It closes a small gear drive and holds the upper bearings. The datum is the shaft axis at the case rim.

- Case: 61 mm square, corners R4, 59 mm inside.
- Three 2.2 × 8 screws come from below at (23, 23), (-23, 23) and (-23, -23), through seats whose tops lie 7.6 mm under the rim.
- Bearing collar on the axis: 5.6 mm spigot, 3.2 mm long, shoulder on top.
- A gear's top face lies 3.9 mm down; it may rise 0.8 mm, then must stop, under a 20 N pull.
- Motor pin, 1.5 mm, at (14.1, -14.1): its end lies 0.5 mm down and needs 0.5 mm float.
- Solar cell, 18 × 55 mm, on top at (-21.5, 1); its small plug passes inside at (-25, 10).
- A circuit board, top 13.7 mm down, needs holding at (-16.5, -25.5) and (-3.8, -25.5).
- A deck lies 1.7 mm above the rim, with a 19 × 56 mm window for the cell and a 10 mm hole for the collar.
- 20,000 a year.

One part has to locate two bearings, three screws, a cell and a board. At 20,000 a year a single ABS moulding does all of it.

The plate is 1.2 mm thick and stays 0.5 mm under the deck. A lip 2 mm deep enters the case with 0.15 mm play per side, which sets both upper bearings over the lower ones.

The collar's boss ends 0.8 mm above the gear, so the gear stops there when someone pulls the shaft. Ribs 1 mm thick and 2.6 mm deep run from this boss to the screws and the motor pin. The pin's seat has a wide funnel, because the lid goes on blind.

Three bosses with 1.8 mm pilot holes reach down to the screw seats. Two posts end 0.3 mm above the board. A 0.3 mm recess places the cell, and a 4 × 7 mm slot passes its plug.

The part in CadQuery (millimetres):

```python
"""Drive lid. It carries cell and collar; z = 0 is its seat on the case"""

import math
import cadquery as cq

CELL_SIZE, CELL_AT = (18, 55, 3.4), (-21.5, 1)
WALL, LID, DRAFT, LEAD_IN, ROOT_R = 1, 1.2, 1, 0.3, 0.4
CASE, CASE_HEIGHT, CASE_R = 61, 17.3, 4
SCREW_PITCH = 46
SCREWS_AT = [(x * SCREW_PITCH / 2, y * SCREW_PITCH / 2) for x, y in ((1, 1), (-1, 1), (-1, -1))]  # the motor has the fourth corner
WELL_TOP = 9.7
BOSS_D = 4.8
PILOT_D = 1.8
PILOT_TAPER = 0.07
LIP, LIP_HEIGHT, LIP_PLAY, LID_RIB = 1.1, 2, 0.15, (1, 2.6)
CELL_RECESS, CELL_PLAY, LEAD_SLOT, LEAD_SLOT_AT = 0.3, 0.3, (4, 7), (-25, 10)  # the cell's plug passes the slot
PLAY = 0.2  # of the motor pin in its seat
END_FLOAT = 0.8
COLLAR_SPIGOT = (5.6, 3.2)
MODULE = 0.5
PINION_TEETH = 8
GEAR_TEETH = 72
GEAR_Z = 11.4
GEAR_FACE = 2
GEAR_TOP = GEAR_Z + GEAR_FACE
MOTOR_R, MOTOR_HEADING = MODULE * (PINION_TEETH + GEAR_TEETH) / 2, -45
ARBOR_D = 1.5
ARBOR_LENGTH = 15.8
ARBOR_FLOAT = 0.5
PIVOT_BOSS, PIVOT_FUNNEL = (4, 3), 0.6
BOARD_SIZE = (38, 17, 1)
BOARD_AT = (-9, -19.5)
BOARD_Z = 2.6
KEEPER_D, KEEPERS_AT, KEEPER_PLAY = 2.4, [(-7.5, -6), (5.2, -6)], 0.3  # the lid's posts over the board


def polar(radius, degrees):
    return radius * math.cos(math.radians(degrees)), radius * math.sin(math.radians(degrees))


def on_board(point):
    return BOARD_AT[0] + point[0], BOARD_AT[1] + point[1]


def on_motor():
    return polar(MOTOR_R, MOTOR_HEADING)


def rounded(size, radius):
    return cq.Sketch().rect(size, size).vertices().fillet(radius)


def drafted(d, height, points):
    """Moulded posts that hang from the lid, d across at their roots."""
    return cq.Workplane("XY").pushPoints(points).circle(d / 2).extrude(-height, taper=DRAFT)


def seat(d, floor, mouth, taper=0, lead_in=LEAD_IN, at=(0, 0)):
    """A seat with a lead-in at its mouth; its radius falls by taper towards the floor."""
    return (
        cq.Workplane("XZ")
        .polyline([(0, floor), (d / 2 - taper, floor), (d / 2, mouth - math.copysign(lead_in, mouth - floor)), (d / 2 + lead_in, mouth), (0, mouth)])
        .close()
        .revolve(360, (0, 0, 0), (0, 1, 0))
        .translate((*at, 0))
    )


lip, boss_length = CASE - 2 * (WALL + LIP_PLAY), CASE_HEIGHT - WELL_TOP
lift_stop, pivot_floor = GEAR_TOP + END_FLOAT - CASE_HEIGHT, WALL + ARBOR_LENGTH + ARBOR_FLOAT - CASE_HEIGHT

lid = cq.Workplane("XY").placeSketch(rounded(CASE, CASE_R)).extrude(LID, taper=DRAFT)
# the lip sets both upper bearings over the lower ones
lid = lid.union(cq.Workplane("XY").placeSketch(rounded(lip, CASE_R - WALL)).extrude(-LIP_HEIGHT, taper=2 * DRAFT))
lid = lid.cut(
    cq.Workplane("XY", origin=(0, 0, -LIP_HEIGHT))
    .placeSketch(rounded(lip - 2 * LIP, CASE_R - WALL - LIP))
    .extrude(LIP_HEIGHT, taper=DRAFT)
)

lid = (
    lid.union(drafted(COLLAR_SPIGOT[0] + 2 * LID, -lift_stop, [(0, 0)]))  # the gear meets it when the rotor is pulled off
    .union(drafted(BOSS_D, boss_length, SCREWS_AT))
    .union(drafted(PIVOT_BOSS[0], LID_RIB[1], [on_motor()]))
    # they keep the board on its pegs
    .union(drafted(KEEPER_D, CASE_HEIGHT - BOARD_Z - BOARD_SIZE[2] - KEEPER_PLAY, [on_board(at) for at in KEEPERS_AT]))
)
# the edges where bosses stand on the floor
lid = lid.edges().filter(lambda e: e.IsClosed() and abs(e.Center().z) < 1e-6).fillet(ROOT_R)

for x, y in (*SCREWS_AT, on_motor()):  # ribs from the collar to the screws and the arbor
    length = math.hypot(x, y)
    lid = lid.union(
        cq.Workplane("XY")
        .transformed(rotate=(0, 0, math.degrees(math.atan2(y, x))))
        .center(length / 2, 0)
        .rect(length, LID_RIB[0])
        .extrude(-LID_RIB[1], taper=DRAFT)
    )

for at in SCREWS_AT:
    lid = lid.cut(seat(PILOT_D, 0, -boss_length, PILOT_TAPER, at=at))
lid = lid.cut(seat(ARBOR_D + PLAY, pivot_floor, -LID_RIB[1], lead_in=PIVOT_FUNNEL, at=on_motor()))
lid = lid.cut(seat(COLLAR_SPIGOT[0], lift_stop, LID))

# bed for the cell, open at the lid's edge
lid = lid.cut(
    cq.Workplane("XY", origin=(CELL_AT[0] - WALL, CELL_AT[1], LID - CELL_RECESS))
    .rect(CELL_SIZE[0] + 2 * (WALL + CELL_PLAY), CELL_SIZE[1] + 2 * CELL_PLAY)
    .extrude(CELL_RECESS)
)
lid = lid.cut(cq.Workplane("XY").center(*LEAD_SLOT_AT).slot2D(LEAD_SLOT[1], LEAD_SLOT[0], 90).extrude(LID))

result = lid
```
